Inside a motor drive's power module, a copper circuit carrying eight chips has to be insulated from the earthed metal base while its heat passes down. Design the insulator that lies between them.

Take the centre of the copper as datum. Both the circuit above and the foil below are 0.3 mm thick and fill a field of 47 x 44 mm, with 7 mm cut at 45° from the two left corners. Both have to be fixed to the insulator so that heat passes, and the foil is then soldered to the base.

The frame's walls stand 25 mm to the left and 23.5 mm to front and back, with 7.8 mm cut from the left corners. A neighbouring insulator begins 25.5 mm to the right.

The test voltage is 2500 V AC for one minute, with silicone gel over all edges. The hottest chip, 8 x 9 mm, gives off up to 50 A x 2.3 V = 115 W. Its junction must stay below 150 °C with the heat sink at 90 °C. One per module, 100,000 a year.

Thickness is the main choice here, since insulation wants more of it and heat wants less. The card is alumina, which insulates, conducts heat and survives the furnace in which the copper is brazed to it, and it is 0.32 mm thick. The test then puts 2500 / 0.32 = 7.8 kV/mm across it, to be proved on samples. At about 24 W/mK, the hottest chip's 115 W through 72 mm² costs at most 115 x 0.00032 / (24 x 0.000072) = 21 K. Doubling the thickness would double that.

The outline is 49 x 46 mm, which leaves a bare border of 1 mm round the copper. The way from circuit to foil round the edge is therefore 1 + 0.32 + 1 = 2.3 mm, all under gel. The two left corners are cut by 7.5 mm, because square ones would hit the frame.

The card is tape cast and fired, then its edges are ground. A 1% scatter in firing shrinkage would change the length by 0.49 mm, or about 0.25 mm at each end, which is half the gap to the frame.

CAD program (OpenSCAD, mm):

```openscad
// Rectifier ceramic. The origin lies level with its underside, 28 mm to the right of the copper's centre.

$fn = 96;

ceramic_end = 52.5;
ceramic_w = 46;
ceramic_t = 0.32;
ceramic_cut = 7.5;
rectifier_l = 49;

// A substrate's outline; its outer corners are cut to clear the frame's.
module card(length, side, inset = 0) {
    inner = ceramic_end - length + inset;
    x = ceramic_end - inset;
    y = ceramic_w / 2 - inset;
    cut = ceramic_cut - inset / 2;
    polygon([
        for (p = [[inner, -y], [x - cut, -y], [x, cut - y], [x, y - cut], [x - cut, y], [inner, y]])
            side * p
    ]);
}

linear_extrude(height = ceramic_t)
    card(rectifier_l, -1);
```
